Each drive wheel has a fixed 16 mm axle that lies in an open-bottomed seat in an aluminium carriage. We need the piece that holds it there and keeps it from turning; 400 a year.

Measure from the axle's centre. The axle has a flat, facing down, 7 mm below centre. The carriage is 38 mm long along the axle. It has a recess 52 mm wide across the axle, with its face 6.5 mm below centre and two M6 threads, 15 deep, 17 mm to each side. The robot's weight keeps the axle up in its seat, but the motor twists it with up to 22 Nm.

A wheel is changed from below, through a 54 mm wide opening in the floor plate, on floors that get mopped.

The flat is 2√(8² − 7²) = 7.7 mm wide, so its edge lies 3.9 mm from the middle. To keep 22 Nm from rocking the axle, the clamp must press with at least 22/0.00387 = 5.7 kN. Two M6 screws at 6 kN each give 12.

That force bends the plate between the screws: 6 kN × 15 mm = 90 Nm. At 30 wide and 8 thick the section has 320 mm³, so the stress is 280 MPa. This calls for S355. A 6 mm plate would see 500 MPa and yield.

The clamp is a plain rectangle, 30 × 50 with 4 mm corners, laser-cut and zinc plated against wet floors. The 6.6 mm holes are drilled, being smaller than the plate is thick. It bears on the flat 0.5 mm before it would reach the recess, so all the force goes into the axle. It passes the floor opening with 2 mm on each side.

The part in CadQuery (millimetres):

```python
"""Axle clamp. The origin is the middle of its underside, 15 below the axle's centre; x runs along the axle, and the top bears on the flat."""

import cadquery as cq

CLAMP = (30, 48, 8)
CLAMP_SCREW_Y = 17
CLEAR = {2.5: 2.9, 3: 3.4, 4: 4.5, 5: 5.5, 6: 6.6, 8: 9}


def make_axle_clamp():
    clamp = (
        cq.Workplane("XY")
        .rect(CLAMP[0], CLAMP[1] + 2)
        .extrude(CLAMP[2])
        .edges("|Z")
        .fillet(4)
    )
    screws = (
        cq.Workplane("XY")
        .pushPoints([(0, -CLAMP_SCREW_Y), (0, CLAMP_SCREW_Y)])
        .circle(CLEAR[6] / 2)
        .extrude(CLAMP[2])
    )
    return clamp.cut(screws)


result = make_axle_clamp()
```
